A robot vacuum cleaner needs 200,000 wheel axles a year. Each carries one drive wheel outboard of its gear case.

Positions are in mm along the axle, from the case's inner face:
- two sintered bushes, bore 4.02, at 0 to 4 and 13 to 17;
- a nylon gear between them, bore 3.89, from 4.2 to 11.8, pressed on from the inner end and needing a positive stop;
- a plastic wheel hub, pressed on from outside after the case is closed. Its bore starts at 18.5, is 3.55 for 5.5 and then 3.45, and has a floor at 31;
- the tyre's middle at 26.

Peak torque is 0.35 N m. A child stepping on the robot puts 144 N on the tyre. The axle must stay in place endwise without clips.

At this number a headed pin beats a turned one: it is cut from wire, its collar upset and its end reduced in the die, with no swarf. C10C steel is made for that.

The shank is 3.97 mm, a running fit in the bushes. A collar of 5.6 mm lies from 11.8 to 12.8. The gear is pressed home against it, and it stands 0.2 mm from the outer bush. Gear and collar thus hold the axle endwise between the bushes.

From 18.5 the end is 3.5 mm in diameter, so that the hub's knurl passes through the outer bush when the case is closed. This is the weakest section. The foot load gives 144 × 7.5 = 1,080 N mm, over 4.2 mm³ about 257 MPa, within reach of cold-worked steel. Peak torque adds only 42 MPa of shear when driving.

Knurls under gear and hub stand 0.1 mm proud and carry the torque. The length of 31 mm brings the end to the hub's floor.

The model, in build123d:

```python
"""Axle."""

from build123d import *

PLAY, LEAD_IN = 0.2, 0.3
CASE_W = 17
WHEEL_OUT = 18.5
AXLE_D = 3.97
AXLE_END_D = 3.5
AXLE_L = 31
BUSH_L = 4
COLLAR_D, COLLAR_Z = 5.6, (11.8, CASE_W - BUSH_L - PLAY)  # the final gear is pressed home against it


def outline(*corners):
    """A polygon; a corner's third number is its radius."""
    with BuildSketch() as plan:
        Polygon(*[corner[:2] for corner in corners], align=None)
        for x, y, *radius in corners:
            if radius and radius[0]:
                fillet(plan.vertices().sort_by_distance((x, y, 0))[0], radius[0])
    return plan.sketch


def turned(*profile):
    """A profile of (radius, z) revolved about z."""
    with BuildPart() as round_part:
        revolve(Plane.XZ * outline(*profile), Axis.Z)
    return round_part.part


AXLE_PROFILE = [(0, 0), (AXLE_D / 2 - LEAD_IN, 0), (AXLE_D / 2, LEAD_IN), (AXLE_D / 2, COLLAR_Z[0]), (COLLAR_D / 2, COLLAR_Z[0]), (COLLAR_D / 2, COLLAR_Z[1]),
                (AXLE_D / 2, COLLAR_Z[1]), (AXLE_D / 2, WHEEL_OUT - 0.5), (AXLE_END_D / 2, WHEEL_OUT), (AXLE_END_D / 2, AXLE_L - LEAD_IN),
                (AXLE_END_D / 2 - LEAD_IN, AXLE_L), (0, AXLE_L)]

result = turned(*AXLE_PROFILE)
```
